If a robot arm's control fails, a pin standing out of one casting runs into a lug on the next and ends the swing. One pin serves the waist, two the elbow.

- The pin sits in a boss of cast aluminium, at least 35 mm across and 40 mm deep, bored H7 to suit it.
- A bought urethane bush, 22 × 32 × 16 mm, covers the part that stands out and rests on the boss's face.
- Worst load: 55 kN sideways, centred 9.5 mm from that face. There the steel lug at the waist begins to bend.
- It must stay tight while the castings warm from 20 to 70 °C, and needs no access later.
- 4,500 a year.

The bush sets the diameter at 22 mm, so the question is whether a solid pin survives. Bending at the boss's face is 55,000 × 9.5 = 523 N m. On a section modulus of 1,050 mm³ that makes about 500 MPa. Inside the boss it still grows, until the seat has pushed back with the full 55 kN. If the aluminium yields along the whole seat, that is 10 mm in, at about 800 N m and 760 MPa. Mild steel would fold, so the pin is turned from 42CrMo4 bar, bought already tough, and ground for its fit. At this size such bar yields at 750 MPa, so the pin's skin may just give, but folding it takes 1,330 N m.

It's a plain cylinder 50 mm long with chamfered ends: 16 mm for the bush and 34 mm in the boss. The mean pressure in the seat is 55,000 / (22 × 34) = 74 MPa, but the mouth carries far more, as the load also tips the pin. It acts 9.5 + 17 = 26.5 mm from the middle of the seat, which makes 74 × (1 + 6 × 26.5 / 34) = 420 MPa at the mouth. Cast aluminium yields at about 200 MPa, so the mouth will be crushed. Nor is it only the mouth: when the whole seat yields, its inner end pushes the other way to stop the tipping, and a net 10 mm is left to carry the load, at 55,000 / (22 × 10) = 250 MPa. At 200 MPa the seat would hold only 44 kN. Metal round a hole can bear more than its plain yield, but a crash test has to settle whether the pin still holds.

The pin is ground 0.05 mm oversize, within 0.005 mm either way. Warming by 50 K opens the aluminium by 0.012 mm more than the steel, and an H7 bore can be 0.021 mm large. For the smallest pin that leaves 0.045 − 0.012 − 0.021 = 0.012 mm of grip without a screw or glue.

CAD program (CadQuery, mm):

```python
"""Stop pin. It stands on its inner end at z = 0; the boss's face lies at z = 34."""

import cadquery as cq

LEAD_IN = 0.5
STOP_PRESS = 0.05  # by which a steel stop pin is tight in its aluminium seat, which widens as it warms
PIN, SEAT, LENGTH = 22, 34, 16

result = (
    cq.Workplane("XY")
    .circle((PIN + STOP_PRESS) / 2)
    .extrude(SEAT + LENGTH)
    .faces("<Z or >Z")
    .edges()
    .chamfer(LEAD_IN)
)
```
